Two driving sprockets are needed this year for a cart's wheel drives, one to a side.

Each sits on a gearmotor shaft turning at 131 rpm and must turn a 60-tooth sprocket at about 28 rpm through ANSI 35 chain: pitch 9.525 mm, bush 5.08 mm, 4.78 mm between inner plates. The drive reverses, and peak chain pull is 2.2 kN.

The shaft end is 17 mm in diameter and 24 mm long from its shoulder, which is the datum. It has a 6 mm key, 20 mm long, that starts 2 mm from the shoulder and stands 11 mm from the axis. The chain's middle is 22 mm from the datum. Between shoulder and chain, the part passes through a guard opening 34 mm wide. The chain runs in dust and is oiled by hand now and then.

The speeds ask for 60 × 28 / 131 = 12.8 teeth, so it has 13. The pitch radius is 19.9 mm, and the peak torque 2,200 × 0.0199 = 44 N m.

The blank is turned and reamed from C45, and the teeth are then milled. With so few teeth each one meets the chain often, in dust, so they are induction hardened. The plate is 4 mm thick to enter the 4.78 mm chain, and its sides taper towards the tips to lead the links on.

A hub 20 mm long and 28 mm across reaches back to the shoulder. This puts the teeth on the chain line without shims and leaves 3 mm all round in the guard opening. The keyway is cut to 11.3 mm from the axis, 0.3 mm above the key. About 6 mm of steel remains between it and the tooth roots. An M5 set screw at mid-hub, a quarter turn from the key, stops it creeping off.

The part in build123d (millimetres):

```python
"""Small sprocket. The teeth stand on z = 0 and the hub below them, with a keyway toward +x and a set screw toward +y.
The shaft's shoulder, the datum, is at z = -20, against the hub's end."""

from math import acos, atan2, cos, pi, radians, sin, tan
from build123d import *

UP = (Align.CENTER, Align.CENTER, Align.MIN)
DOWN = (Align.CENTER, Align.CENTER, Align.MAX)
EDGE = 0.8
PITCH = 9.525
BUSH_D = 5.08
SMALL_TEETH = 13
SPROCKET_T = 4
TOOTH_SEAT_R, TOOTH_TAPER = 2.65, (4, 1)  # ISO 606 teeth; both sides taper to the tip, so far along the radius and so deep
PINION_BORE = 17
PINION_KEY = 6
PINION_KEYWAY_TO = 11.3
PINION_HUB_D = 28
PINION_HUB_L = 20


def pitch_radius(teeth):
    return PITCH / 2 / sin(pi / teeth)


def tip_radius(teeth):
    return PITCH / 2 * (0.6 + 1 / tan(pi / teeth))


def bore_profile(d, low, high):
    """A bore with a lead-in at each end, from low to high."""
    return [(d / 2 + EDGE, low), (d / 2, low + EDGE), (d / 2, high - EDGE), (d / 2 + EDGE, high)]


def flank_radius(teeth):
    """Within the ISO 606 limits for both sprockets."""
    return round(0.15 * BUSH_D * (teeth + 2))


def tooth_gap(teeth):
    """Half of the ISO 606 gap on the +x axis: where the seat meets the flank, where the flank meets the tip circle, and the flank's centre.
    The seat wraps the bush by 130 - 90 / teeth degrees."""
    half_wrap, flank, tip_r = radians(65 - 45 / teeth), flank_radius(teeth), tip_radius(teeth)
    seat, way = Vector(pitch_radius(teeth), 0), Vector(-cos(half_wrap), sin(half_wrap))
    centre = seat + way * (TOOTH_SEAT_R + flank)
    tip = atan2(centre.Y, centre.X) - acos((centre.length**2 + tip_r**2 - flank**2) / (2 * centre.length * tip_r))
    return seat + way * TOOTH_SEAT_R, Vector(cos(tip), sin(tip)) * tip_r, centre


def toothed_plate(teeth):
    """A disc on z = 0 that tapers to its rim, less the tooth gaps."""
    root, tip, _ = tooth_gap(teeth)
    other_root, other_tip = (Vector(p.X, -p.Y) for p in (root, tip))
    rim, (run, drop) = tip_radius(teeth), TOOTH_TAPER
    with BuildSketch() as gap:
        with BuildLine():
            RadiusArc(other_tip, other_root, -flank_radius(teeth))
            ThreePointArc(other_root, (pitch_radius(teeth) - TOOTH_SEAT_R, 0), root)
            RadiusArc(root, tip, -flank_radius(teeth))
            Polyline(tip, tip + Vector(PITCH / 2, 0), other_tip + Vector(PITCH / 2, 0), other_tip)
        make_face()
    with BuildPart() as plate:
        with BuildSketch(Plane.XZ):
            Polygon((0, 0), (rim - run, 0), (rim, drop), (rim, SPROCKET_T - drop), (rim - run, SPROCKET_T), (0, SPROCKET_T), align=None)
        revolve(axis=Axis.Z)
        with BuildSketch(), PolarLocations(0, teeth):
            add(gap.sketch)
        extrude(amount=SPROCKET_T, mode=Mode.SUBTRACT)
    return plate.part


with BuildPart() as piece:
    add(toothed_plate(SMALL_TEETH))
    Cylinder(PINION_HUB_D / 2, PINION_HUB_L, align=DOWN)
    chamfer(piece.edges().group_by(Axis.Z)[0], EDGE)
    with BuildSketch(Plane.XZ):
        Polygon(*bore_profile(PINION_BORE, -PINION_HUB_L, SPROCKET_T), (0, SPROCKET_T), (0, -PINION_HUB_L), align=None)
    revolve(axis=Axis.Z, mode=Mode.SUBTRACT)
    Box(PINION_KEYWAY_TO, PINION_KEY, 3 * PINION_HUB_L, align=(Align.MIN, Align.CENTER, Align.CENTER), mode=Mode.SUBTRACT)
    with Locations(Plane(origin=(0, 0, -PINION_HUB_L / 2), z_dir=(0, 1, 0))):
        Cylinder(2.5, PINION_HUB_D, align=UP, mode=Mode.SUBTRACT)  # M5

result = piece.part
```
